A 31 mm conduit hangs in a U beside a robot's lifting column and follows 700 mm of travel. This part holds its fixed end to the column's side wall, which is 10 mm stainless sheet. The conduit runs upright, its axis 40 mm out from that wall. Its bought clamp is 16 mm wide, sits on a flat face and takes one M6 screw, 14.5 mm out from the wall. The pull stays under 20 N but repeats with every stroke. We need 500 a year.

With under 20 N to carry, handling and welding decide more than strength. A flat plate does the job, laser-cut from 10 mm stainless 304, the same thickness as the wall it is welded to.

It stands 80 mm out from the wall, so it backs the whole conduit, whose far side lies 40 + 15.5 = 55.5 mm out. The welded edge is 60 mm long, and the clamp's hole sits at half that height.

The hole is tapped M6 through the full 10 mm, so the clamp needs no nut behind. The two outer corners are rounded to 12 mm, because the tab sticks out where people pass.

CAD program (FreeCAD, mm):

```python
"""Loop tab. The column's wall lies at x = -40 and the conduit's axis over x = 0; y runs up, and the clamp sits on the face at z = 10."""

import FreeCAD as App
import Part
from FreeCAD import Vector

EDGE = 0.5  # how far a cutter runs past the faces

CARRIAGE_SHEET = 10
LOOP_X = 250
LOOP_EAR = (80, 60)
CONDUIT = 31
CLAMP = (16, 10, 3)
CLAMP_SCREW = (6, 10)  # diameter, length
LOOP_SCREW_X = LOOP_X - CONDUIT / 2 - CLAMP[1]


def loop_tab_holes():
    d = CLAMP_SCREW[0]
    base = Vector(LOOP_SCREW_X - LOOP_X, LOOP_EAR[1] / 2, -EDGE)
    return Part.makeCylinder(d / 2, CARRIAGE_SHEET + 2 * EDGE, base)


def make_loop_tab():
    width, height = LOOP_EAR
    tab = Part.makeBox(width, height, CARRIAGE_SHEET, Vector(-width / 2, 0, 0))
    corners = [
        e for e in tab.Edges
        if e.BoundBox.ZLength > CARRIAGE_SHEET / 2 and e.CenterOfMass.x > 0
    ]
    tab = tab.makeFillet(12, corners)
    return tab.cut(loop_tab_holes())


result = make_loop_tab()
Part.show(result)
```
